Six arms of a drone meet at its hub, held between an upper and a lower plate. This is the upper one. The datum is the hub's centre, on the underside of the plate's flat middle.

- Arms: 12 mm square, every 60° from the x axis, rising outward at 7°. Each arm's midline is 6 mm below the datum at a radius of 37 mm.
- Arm bolts: M3, at 49 and 72 mm along each arm.
- Posts: M3 with 6 mm spacers, at x ±20, y ±22 mm.
- Centre: a cable grommet for a 20 mm hole.
- Other cables rise at (-47, 29) and (47, -29) mm and need 9 mm clear.
- Load: each rotor lifts up to 12.5 N at 390 mm; the two plates, about 13.5 mm apart, share the moment as push and pull.
- Room: 90 mm radius.
- 20 a year, dry outdoor use.

The plate must lie flat in the middle and follow six slopes outside. Sheet that is cut by laser and bent does both without a machined hub. I choose 1.5 mm 5052-H32, which takes a bend at an inside radius equal to its thickness.

Six spokes, 24 mm wide, run out to a rim at 79 mm. A 3 mm slit between each two parts the rim; joined up, it could not follow six different slopes. The windows between the spokes save mass and let the cables rise.

At the bend a rotor pushes 12.5 x 353 / 13.5 = 327 N through the spoke. Over 24 x 1.5 mm that is 9 MPa of direct stress.

Bending moves the holes, so the flat blank has them at 47.9 and 70.9 mm; they land at 49 and 72 mm along the arm. The post holes lie inside the bends, on flat metal.

The model, in FreeCAD:

```python
"""Upper hub plate."""

import math
import FreeCAD as App
import Part
from FreeCAD import Vector

PLATE = 1.5  # aluminium sheet
M3_CLEAR = 3.4
DIHEDRAL = 7
ARM = 12
ARM_BOLTS = (49, 72)
HUB_R, HUB_KNEE, HUB_NECK, HUB_WINDOW_R, HUB_SLIT, HUB_BORE = 79, 37, 24, 70, 3, 20
BEND_K = 0.38
HUB_POSTS = [Vector(x, y, 0) for x in (-20, 20) for y in (-22, 22)]
PLATE_CORNER = 3
SLOPE = math.radians(DIHEDRAL)
ORIGIN, UP = Vector(0, 0, 0), Vector(0, 0, 1)


def polar(radius, angle):
    return Vector(radius * math.cos(math.radians(angle)), radius * math.sin(math.radians(angle)), 0)


def bolt_circle(radius, count, start=0):
    return [polar(radius, start + k * 360 / count) for k in range(count)]


def around(shape, count, start=0):
    """Copies of a shape, turned about the hub's axis."""
    return [shape.rotated(ORIGIN, UP, start + k * 360 / count) for k in range(count)]


def prism(points):
    """A piece of sheet with straight sides."""
    return Part.Face(Part.makePolygon(points + points[:1])).extrude(UP * PLATE)


def drill(sheet, places, diameter):
    """Through holes in a flat sheet."""
    return sheet.cut([Part.makeCylinder(diameter / 2, PLATE, p) for p in places])


def hub_bend(upper):
    """A hub plate's bends: where they start, their allowance, and what turns a place along the arm into one on the blank."""
    level = ARM / 2 if upper else -ARM / 2 - PLATE
    half = math.tan(SLOPE / 2)
    start = HUB_KNEE - (level + 2 * PLATE) * half
    allowance = SLOPE * PLATE * (1 + BEND_K)
    return start, allowance, start + allowance - HUB_KNEE / math.cos(SLOPE) - (level + 2 * PLATE) * half


def hub_blank(upper):
    """A round plate, slit into six petals, with a cable window between each two."""
    shift = hub_bend(upper)[2]

    # one window, between the arms at 0 and 60 degrees
    side = math.degrees(math.asin(HUB_NECK / 2 / HUB_WINDOW_R))
    inner = polar(HUB_NECK / 2 / math.sin(math.radians(30)), 30)
    first, last = polar(HUB_WINDOW_R, side), polar(HUB_WINDOW_R, 60 - side)
    outline = Part.Wire([
        Part.LineSegment(inner, first).toShape(),
        Part.Arc(first, polar(HUB_WINDOW_R, 30), last).toShape(),
        Part.LineSegment(last, inner).toShape(),
    ])
    window = Part.Face(outline).extrude(UP * PLATE)
    window = window.makeFillet(PLATE_CORNER, [e for e in window.Edges if e.BoundBox.ZLength > PLATE / 2])

    length = 3 * (HUB_R - HUB_WINDOW_R)
    slit = Part.makeBox(length, HUB_SLIT, PLATE, Vector(HUB_WINDOW_R + 2 - length / 2, -HUB_SLIT / 2, 0))

    # the disc's seam lies in a slit
    blank = Part.makeCylinder(HUB_R, PLATE).rotated(ORIGIN, UP, 30)
    blank = blank.cut(around(window, 6)).cut(around(slit, 6, 30))
    if blank.ShapeType == "Compound":
        blank = blank.Solids[0]
    corners = [
        e for e in blank.Edges
        if e.BoundBox.ZLength > PLATE / 2 and math.hypot(e.CenterOfMass.x, e.CenterOfMass.y) > HUB_R - 0.1
    ]
    blank = blank.makeFillet(PLATE_CORNER, corners)
    blank = drill(blank, [p for x in ARM_BOLTS for p in bolt_circle(x + shift, 6)] + HUB_POSTS, M3_CLEAR)
    return drill(blank, [ORIGIN], HUB_BORE)


upper = True

start, allowance, _ = hub_bend(upper)
blank, root = hub_blank(upper), start + allowance
hinge, hinge_dir = Vector(start, 0, 2 * PLATE), Vector(0, -1, 0)

middle = blank.common(prism(bolt_circle(start / math.cos(math.pi / 6), 6, 30)))
leaf = blank.common(prism([
    Vector(root, -root * math.tan(math.pi / 6), 0),
    polar(2 * HUB_R, -30),
    polar(2 * HUB_R, 30),
    Vector(root, root * math.tan(math.pi / 6), 0),
]))

neck = Part.Face(Part.makePolygon([
    Vector(start, -HUB_NECK / 2, 0),
    Vector(start, HUB_NECK / 2, 0),
    Vector(start, HUB_NECK / 2, PLATE),
    Vector(start, -HUB_NECK / 2, PLATE),
    Vector(start, -HUB_NECK / 2, 0),
]))
bend = neck.revolve(hinge, hinge_dir, DIHEDRAL)
leaf = leaf.translated(Vector(-allowance, 0, 0)).rotated(hinge, hinge_dir, DIHEDRAL)
petal = bend.fuse(leaf).removeSplitter()

plate = middle.multiFuse(around(petal, 6)).removeSplitter()

result = plate
Part.show(result)
```
